A strapped battery of up to 250 g rests on the flat top plate of a quadcopter, and this piece must keep it from slipping and off the screw heads. From a datum midway between two M3 button heads, which stand 10 mm to each side and are 5.7 mm across and 1.65 mm high, the plate is about 25 mm wide, and openings some 10 mm wide begin 2.2 mm ahead and 3.8 mm behind; they should stay mostly open for air. Batteries are changed often, and 500 pads are needed a year.

Rubber grips a smooth battery wrap, and a sheet 2 mm thick lifts the battery 0.35 mm above the 1.65 mm screw heads. A self-adhesive back fixes it to the plate without more screws.

The pad is about 40 mm long and 22 mm wide, so it supports the battery well ahead of and behind the screws. A deep notch at each end keeps most of the plate's openings clear and leaves four legs joined by a narrow bridge. Hollows of 3.3 mm radius at the sides pass round the screw heads.

The top has a tread of diamond pits, 0.8 mm square, 0.3 mm deep and 1.4 mm apart. A laser engraves them and then cuts the outline in the same set-up, so no die is needed for 500 a year.

The part in FreeCAD (millimetres):

```python
"""Battery pad. The datum midway between the screw heads is at x = -17, y = 0, on the plate's face at z = 0; ahead is toward -x."""

from math import asin, atan2, cos, hypot, radians, sin, tau
import FreeCAD as App
import Part
from FreeCAD import Vector

MIDDLE_POST = (-17, 10)
PAD_T, TREAD_PITCH, TREAD_PIT, TREAD_DEPTH = 2, 1.4, 0.8, 0.3
PAD_EDGE = [(-7.7, 0, -5.7), (1, 7.5, 1.8), (1, 9.2, 1.8), (-12.3, 10, 1.2), (MIDDLE_POST[0], 10.4, -3.3), (-21.7, 10, 1.2),
            (-35.7, 9.4, 1.6), (-35.7, 7.3, 1.6), (-24.4, 0, -5.7)]


def mirrored(half):
    """A whole outline from its +y half, given from the +x end."""
    return [*half, *((x, -y, r) for x, y, r in reversed(half) if y)]


def grown(circles, by):
    return [(x, y, r + by) for x, y, r in circles]


def outline(circles):
    """The face inside a row of circles and their tangents, taken anticlockwise. Radius 0 is a sharp corner."""
    following = circles[1:] + circles[:1]
    headings = [atan2(v - y, u - x) + asin((r - s) / hypot(u - x, v - y)) for (x, y, r), (u, v, s) in zip(circles, following)]

    def touch(circle, heading):
        return Vector(circle[0] + circle[2] * sin(heading), circle[1] - circle[2] * cos(heading), 0)

    edges = []
    for circle, after, come, go in zip(circles, following, headings[-1:] + headings, headings):
        if circle[2]:
            turn = (go - come) % tau if circle[2] > 0 else -((come - go) % tau)
            edges.append(Part.Arc(touch(circle, come), touch(circle, come + turn / 2), touch(circle, go)).toShape())
        edges.append(Part.LineSegment(touch(circle, go), touch(after, go)).toShape())
    return Part.Face(Part.Wire(edges))


def tread():
    """Middles of the pad's diamond pits, on a grid at 45 degrees."""
    face, step = outline(grown(mirrored(PAD_EDGE), -TREAD_PIT * 0.8)), TREAD_PITCH * cos(radians(45))
    grid = [Vector(MIDDLE_POST[0] + i * step, j * step, 0) for j in range(-11, 12) for i in range(-21, 22) if (i + j) % 2 == 0]
    return [p for p in grid if face.isInside(p, 1e-6, True)]


pits = tread()
pad = outline(mirrored(PAD_EDGE)).extrude(Vector(0, 0, PAD_T))
pit = Part.makeBox(TREAD_PIT, TREAD_PIT, 2 * TREAD_DEPTH, Vector(-TREAD_PIT / 2, -TREAD_PIT / 2, PAD_T - TREAD_DEPTH))
pit.rotate(Vector(0, 0, 0), Vector(0, 0, 1), 45)

result = pad.cut([pit.translated(p) for p in pits])
Part.show(result)
```
